- Presses a rubber brake shoe against a steel strip to hold a lifting table. Two work in opposite directions; 800 a year.
- Datum: the robot's middle plane and the ram's own axis; x outward.
- Spring: 7.6 mm across, 40 long, centred on x 0 between both rams; 46 N.
- Plastic guide: groove 8.1 deep and 8.08 high, ending at x 50.
- Strip: face at x 73, 10 mm wide, upright. The shoe is 2 mm thick, friction about 0.6.
- Release roller: M3 stud, 6 mm of thread, upright at x 56.2, seated 4 above the axis. It draws the ram in by 1 mm.
- Table arm: x 62.5 to 66.5, with edges 5.5 in front of the axis and 8.9 above it, open below and behind. It is fitted sideways over the ram's end.
- Indoor use, 15 to 35 °C.

Spring, roller and shoe all act on one straight bar, so the ram is an 8 x 8 mm bar with a T-shaped end. It is milled from 6061 with the whole outline in one set-up, and anodised to slide in the plastic groove.

- **Length:** it runs from the spring's end at x 20 to x 71.1, where the 2 mm shoe meets the strip with 0.1 mm of squeeze. That leaves 30 mm inside the guide.
- **Head:** 16 mm high and 8 mm wide, it doubles the rubber area of a plain bar end, so the pressure is 46 / 128 = 0.36 MPa. It passes under the arm's edge with 0.9 mm to spare. 
- **Strength:** the shoe drags with 0.6 × 46 = 28 N. At the roller's thread this gives 28 × 17 / (5 × 8² / 6) = 9 MPa, so aluminium is ample.
- **Symmetry:** front and back are alike, so the same part, turned half a turn about the vertical, serves the other side.

The model, in CadQuery:

```python
"""Brake ram."""

import cadquery as cq

RAM = 8
SHOE_X = 71.1
ROLLER_X = 56.2
SPRINGS = {"brake": (1.2, 7.6, 24, 56, 40), "fork": (0.5, 5, 20, 40, 30), "ejector": (0.8, 8.5, 7, 26, 21)}

# right half of the outline, as (z, x)
half = [(RAM / 2, SPRINGS["brake"][4] / 2), (RAM / 2, SHOE_X - 3), (RAM, SHOE_X - 3), (RAM, SHOE_X)]

ram = (
    cq.Workplane("ZX")
    .polyline(half + [(-u, v) for u, v in reversed(half)])
    .close()
    .extrude(RAM / 2, both=True)
)

# inner corners between stem and head
ram = (
    ram.edges("|Y")
    .edges(cq.selectors.BoxSelector((SHOE_X - 4, -RAM, -RAM / 2 - 1), (SHOE_X - 2, RAM, RAM / 2 + 1)))
    .fillet(3.5)
)

# M3 thread for the roller's stud, modelled at its full 3 mm
ram = ram.cut(cq.Workplane("XY", origin=(ROLLER_X, 0, 0)).circle(3 / 2).extrude(RAM, both=True))

result = ram
```
